- Top surround of a delivery robot's load bay: closes the body round the tub and gives the lid's seal its track.
- Datum: robot centre, X forward, Y left.
- The body's walls end at X -267.2 and 231.2, Y ±240; their top edges need covering.
- Frame tubes to rest on: Y ±219 to ±239; X -266 to -246, -173 to -158 and 210 to 230.
- The tub drops in at X -156 to 201, Y ±210, corner radius 30. A gasket lies under its flange out to Y ±220.
- The lid's linkage passes at X -232 to -178, Y -31 to 17. The tub's gasket runs round this opening too, and a kerb on the deck below catches drips and drains them out through the rear wall.
- The seal lands at Y ±230.5 to ±239.5, with its rear run at X -246 to -237. This track must be smooth.
- Rain falls on it whenever the lid is open.
- 20 a year.

Everything here lies in one plane, so a flat sheet does it: 1.2 mm 5052-H32, cut by laser and powder coated white. The outline, 498.4 × 480 mm, covers the walls' top edges so that rain can't enter there from above.

The tub's opening is 361 × 424 mm with 32 mm corners, 2 mm of play all round. The linkage gets a slot of 58 × 54 mm. Rain can fall through it while the lid is open: the gasket round it holds back only what runs along the sheet, and the kerb below must catch the rest. Between the two openings an 18 mm strip remains, and the tube under it carries it.

Fastening is the tight point. At the sides only 10.5 mm lies free between gasket and seal, and a rivet's head takes 8.4 mm. Four holes therefore sit at Y ±225.5, off the rails' middle, which leaves 1.3 and 0.8 mm. Two more lie at X -256, behind the seal. The rest of the edge is bedded in sealant, so it needs no further holes.

CAD program (build123d, mm):

```python
"""Rim."""

from build123d import *

TUBE = 20
FRAME_REAR, FRAME_FRONT, FRAME_HALF = -266, 230, 239
MID_X = (FRAME_REAR + FRAME_FRONT) / 2
RAIL_Y = FRAME_HALF - TUBE / 2
REAR_POST_X = FRAME_REAR + TUBE / 2
SHEET = 1.2
SKIN = 1
BODY_REAR = FRAME_REAR - SHEET
BODY_FRONT = FRAME_FRONT + SHEET
WALL_Y = FRAME_HALF + SKIN
RIVET_HOLE = 4.1
RIM_RIVETS = (-150, 150)
RIM_REAR_RIVET = 60
RIM_RIVET_INSET = 3.5
TUB_X0 = -156
TUB_X1 = 201
TUB_HALF = 210
TUB_CORNER = 30
TUB_PLAY = 2
ACTUATOR_SLOT = (-234, -176, -35, 19)
CUT = Mode.SUBTRACT


def patch(x0, x1, y0, y1, radius=0, mode=Mode.ADD):
    with Locations(((x0 + x1) / 2, (y0 + y1) / 2)):
        if radius:
            RectangleRounded(x1 - x0, y1 - y0, radius, mode=mode)
        else:
            Rectangle(x1 - x0, y1 - y0, mode=mode)


def holes(places, d):
    with Locations(*places):
        Circle(d / 2, mode=CUT)


def both(y):
    return (-y, y)


RIM_RIVET_PLACES = [(MID_X + x, y) for x in RIM_RIVETS for y in both(RAIL_Y - RIM_RIVET_INSET)] + [(REAR_POST_X, y) for y in both(RIM_REAR_RIVET)]


def rim_openings():
    patch(TUB_X0 - TUB_PLAY, TUB_X1 + TUB_PLAY, *both(TUB_HALF + TUB_PLAY), TUB_CORNER + TUB_PLAY, CUT)
    patch(*ACTUATOR_SLOT, 3, CUT)


with BuildPart() as rim:
    with BuildSketch():
        patch(BODY_REAR, BODY_FRONT, -WALL_Y, WALL_Y, 2)
        rim_openings()
        holes(RIM_RIVET_PLACES, RIVET_HOLE)
    extrude(amount=SHEET)

result = rim.part
```
